Closes one end of a gripper's cylinder and is the stop for its piston. Depths are from the body's end face.
- Recess: 16.8 across at the mouth, narrowing by a 30° cone from 1.0 to 1.52 deep to a 16.2 seat; floor 2.7 deep.
- Seal: O-ring 14.5 x 1, in the 16.2 seat.
- Held by a flat wire ring, 0.4 thick and 15.5 inside, whose outer face bears at 0.55.
- The piston, 12.5 across, ends in a pad 5.5 across and 0.5 high. The pad must stop at 2.1 deep, with the plug pressed out against its ring.
- Closing air enters through a notch in the recess floor and must get behind the piston.
- Loads: 6.9 bar over the seat, 142 N; the piston's 87 N when open.
- Nothing may stand out past the end face.
- 2,000 a year.

A round part with one working face: turned from 6061-T6 in one chucking, tumbled and anodised. The floor is 2.05 thick. The weakest place is the flange under the ring, 0.55 thick. Even with the 142 N at its very rim, 1.02 out from the spigot, it bends at 142 x 1.02 x 6 / (π x 14.6 x 0.55²) = 63 MPa, which 6061-T6 carries easily.

The inner face has a cup 13 across and 0.45 deep. It takes the piston's pad and puts the stop at 2.1 without lengthening the cylinder. Round the pad, 0.5 stays open between the piston and the cup's floor, so the closing air gets behind the piston. Around it a 14.6 spigot carries the O-ring and squeezes it by 20 percent in the 16.2 seat. Behind the seal the flange widens along a 30° cone like the recess's, to 16.64, where the ring holds it. A 14.6 boss fills the ring's middle and ends 0.05 below the end face.

The model, in FreeCAD:

```python
"""End plug. Axis Z, origin on the inner face; its seal lies round the spigot, between the flange and the recess's floor."""

import math
import FreeCAD as App
import Part
from FreeCAD import Vector

STROKE = 12.7  # of each jaw
BODY_L = 98.4
SEAL_LEAD_ANGLE = 30
RECESS_D = 16.8
PLUG_SEAT_D = 16.2
RING_LIP = 0.55
PIN_X = 17  # from the body's middle to the piston's, with the gripper shut
PISTON_L = 33.8
PISTON_PAD = 0.5
PLUG_L, PLUG_BOSS_D, PLUG_EDGE = 2.5, 14.6, 0.2
PLUG_RIM, PLUG_FLANGE, PLUG_PLAY = 1.6, 0.55, 0.08  # its flange lies in the recess's cone
PLUG_CUP_D = 13  # takes the piston's end
PLUG_SPIGOT_D = 14.6
RING_T = 0.4
SEAL_SLOPE = math.tan(math.radians(SEAL_LEAD_ANGLE))
PLUG_X = BODY_L / 2 - RING_LIP - RING_T - PLUG_RIM  # its inner face, when the air holds it out against its ring
PLUG_CUP_DEPTH = PIN_X + STROKE + PISTON_L / 2 + PISTON_PAD - PLUG_X  # its floor is the opening stop


def plug_outline():
    """(radius, z) from the inner face to the flange's back."""
    spigot, flange, shoulder = PLUG_SPIGOT_D / 2, (PLUG_SEAT_D - PLUG_PLAY) / 2, PLUG_RIM - PLUG_FLANGE
    rim = (RECESS_D - 2 * PLUG_PLAY) / 2
    return [(spigot - PLUG_EDGE, 0), (spigot, PLUG_EDGE), (spigot, shoulder), (flange, shoulder),
            (rim, shoulder + (rim - flange) / SEAL_SLOPE), (rim, PLUG_RIM)]


boss, cup = PLUG_BOSS_D / 2, PLUG_CUP_D / 2
points = [(0, PLUG_CUP_DEPTH), (cup, PLUG_CUP_DEPTH), (cup, 0), *plug_outline(), (boss, PLUG_RIM),
          (boss, PLUG_L - PLUG_EDGE), (boss - PLUG_EDGE, PLUG_L), (0, PLUG_L), (0, PLUG_CUP_DEPTH)]
profile = Part.Face(Part.makePolygon([Vector(r, 0, z) for r, z in points]))
plug = profile.revolve(Vector(0, 0, 0), Vector(0, 0, 1), 360)

result = plug
Part.show(result)
```
